On the left of a pool robot, the hull wall between the wheels has a drain with a rubber flap. This part closes that flank and keeps the flap in place.

Origin on the floor under the front axle, at the middle plane; x forward, y left, z up, in mm.
- Hull wall: y 138 at z 36, leaning out 1 degree. Drain: x -152 to -122, z 44 to 62.
- 4.2 mm thread-forming screws come from inside the hull at (x, z) = (-150, 72), (-124, 72) and (-143, 116).
- The flap, 1.5 thick, x -158 to -116 and z 40 to 80, hangs at the first two places by 7.4 holes.
- Wheels: radius 99 at (0, 99), radius 70 at (-267, 70). Stay 5 clear.
- The shell's lower edge above runs from (-210, 128) to (-102, 134), its skin at about y 177.
- Drained water must get out below.
- The front wheel stands out to y 196, so expect only hand knocks. Sun, chlorine.
- 20,000 a year.

The part has to look like a continuation of the shell and stay off two wheels. I make it an open tray, injection moulded in ASA for the sun. Its face lies at y 177, within a millimetre of the shell's skin, and its walls are 2.3 to 2.9 mm. The top edge runs 0.6 mm under the line of the shell's edge at y 147 and 1.1 mm under it at y 174; from there a 3 mm bevel opens the seam to about 4 mm at the face. The front edge stays 6.5 mm from the large wheel and the rear corner 13 mm from the small one.

Three bosses reach in to the hull and take the screws, so no head shows outside. The lower two are 7.2 mm at the hull and pass through the flap's 7.4 mm holes. A thin rib across each ends 1.3 mm from the hull and pinches the 1.5 mm rubber by about 0.2 mm, leaving the flap free to swing below.

A notch in the foot lets the drained water out. Its flanks lean 3 degrees, so that the mould can shut there without a slide. The face also has a field sunk by 0.6 mm.

The part in CadQuery (millimetres):

```python
"""Left side cover, drawn in the side view: x forward, y up (the brief's z), and -z outward (the brief's y). The tub is the hull."""

import math
import cadquery as cq

DRAFT = 1
PIN_DRAFT = 0.6  # of core pins and bores
SHUT_OFF = 3  # lean of the faces on which a mould's halves shut on each other
PILOT = {2.9: 2.4, 3.5: 2.9, 4.2: 3.5}  # mouths of the cored holes for thread-forming screws
COVER_Y, COVER_DEPTH = 177, 30
COVER = [(-166, 29, 11), (-109, 32, 11), (-107, 90, 200), (-102.5, 133.4, 1.5), (-208, 127.5, 1), (-176, 104, 45)]
COVER_NOTCH, COVER_NICK = [(-143.5, 25), (-129.5, 26), (-133, 36, 1), (-140, 35.6, 1)], (-149, 29)
LABEL = [(-158, 39, 4), (-120, 41, 4), (-119, 119, 2), (-125, 125, 2), (-178, 122, 2), (-182, 115, 2), (-167, 93, 50)]
LABEL_RECESS = 0.6
FLAP_SCREWS, COVER_SCREW = [(-150, 72), (-124, 72)], (-143, 116)
TUB_HALF = 138
FLOOR_Z = 36
FLAP_T = 1.5


def slope(angle):
    return math.tan(math.radians(angle))


def outline(corners, z, inset=0.0):
    """A closed wire at the height z through corners (x, y) or (x, y, radius), moved inward by inset."""
    points = [cq.Vector(*c[:2]) for c in corners]
    sense = math.copysign(1, sum(a.cross(b).z for a, b in zip(points, points[1:] + points[:1])))
    ends = []
    for k, corner in enumerate(corners):
        come = (points[k] - points[k - 1]).normalized()
        go = (points[(k + 1) % len(points)] - points[k]).normalized()
        turn = math.atan2(come.cross(go).z, come.dot(go))
        left = cq.Vector(0, 0, 1).cross(come + go).normalized()
        tip = points[k] + left * (sense * inset / math.cos(turn / 2))
        radius = max(corner[2] - inset * sense * math.copysign(1, turn), 0.3) if len(corner) > 2 else 0
        run = radius * math.tan(abs(turn) / 2)
        middle = tip + left * math.copysign(radius / math.cos(turn / 2) - radius, turn)
        ends.append((tip - come * run, middle, tip + go * run, radius))
    wire = cq.Workplane("XY", origin=(0, 0, z)).moveTo(ends[-1][2].x, ends[-1][2].y)
    for start, middle, end, radius in ends:
        wire = wire.lineTo(start.x, start.y)
        if radius:
            wire = wire.threePointArc((middle.x, middle.y), (end.x, end.y))
    return wire.close().val()


def stack(corners, *levels):
    """A solid ruled through one outline at several levels (height, inset)."""
    return cq.Solid.makeLoft([outline(corners, z, inset) for z, inset in levels], True)


def prism(corners, start, end, draft=DRAFT, inset=0.0):
    """The outline at the height start, drawn to the height end and narrowing by draft."""
    return stack(corners, (start, inset), (end, inset + abs(end - start) * slope(draft)))


def rectangle(x0, x1, y0, y1):
    return [(x0, y0), (x1, y0), (x1, y1), (x0, y1)]


def peg(at, d, start, end, draft=DRAFT):
    """A round boss or hole: diameter d at the height start, narrowing by draft toward the height end."""
    length = abs(end - start)
    return cq.Solid.makeCone(
        d / 2,
        d / 2 - length * slope(draft),
        length,
        cq.Vector(*at, start),
        cq.Vector(0, 0, math.copysign(1, end - start)),
    )


def pilot(at, screw, start, end):
    """The cored hole for a thread-forming screw, which enters at the height start."""
    return peg(at, PILOT[screw], start, end, PIN_DRAFT)


def tub_y(z):
    """The tub's side wall at that height."""
    return TUB_HALF + (z - FLOOR_Z) * slope(DRAFT)


def cover_notch():
    """The drained water leaves here; it narrows toward the tub."""
    return prism(COVER_NOTCH, COVER_Y + 1, COVER_Y - COVER_DEPTH - 2, SHUT_OFF, -0.45)


def make_right_side_cover():
    """Lies in the side view, with z outward."""
    edge, face = COVER_Y - COVER_DEPTH, COVER_Y
    bosses = [(at, tub_y(at[1]) + 0.05) for at in (*FLAP_SCREWS, COVER_SCREW)]
    cover = (
        cq.Workplane(obj=stack(COVER, (edge, 0), (face - 3, 0.5), (face, 3.5)))
        .cut(stack(COVER, (edge - 1, 2.4), (face - 4.2, 2.9), (face - 2.9, 4.2)))
        .cut(prism(LABEL, face + 1, face - LABEL_RECESS, 20, -1.2))
        .cut(cover_notch())
        .cut(peg(COVER_NICK, 3.6, edge - 1, face + 1, -0.7))
    )
    for at, seat in bosses:
        cover = cover.union(peg(at, 7.2, seat, face - 2, -0.7))
    for (x, z), seat in bosses[:2]:  # ribs that hold the drain flap
        cover = cover.union(prism(rectangle(x - 6.5, x + 6.5, z - 0.7, z + 0.7), seat + FLAP_T - 0.25, face - 2, -0.55))
    for at, seat in bosses:
        cover = cover.cut(pilot(at, 4.2, seat, face - 4))
    return cover


result = make_right_side_cover().mirror("XY")
```
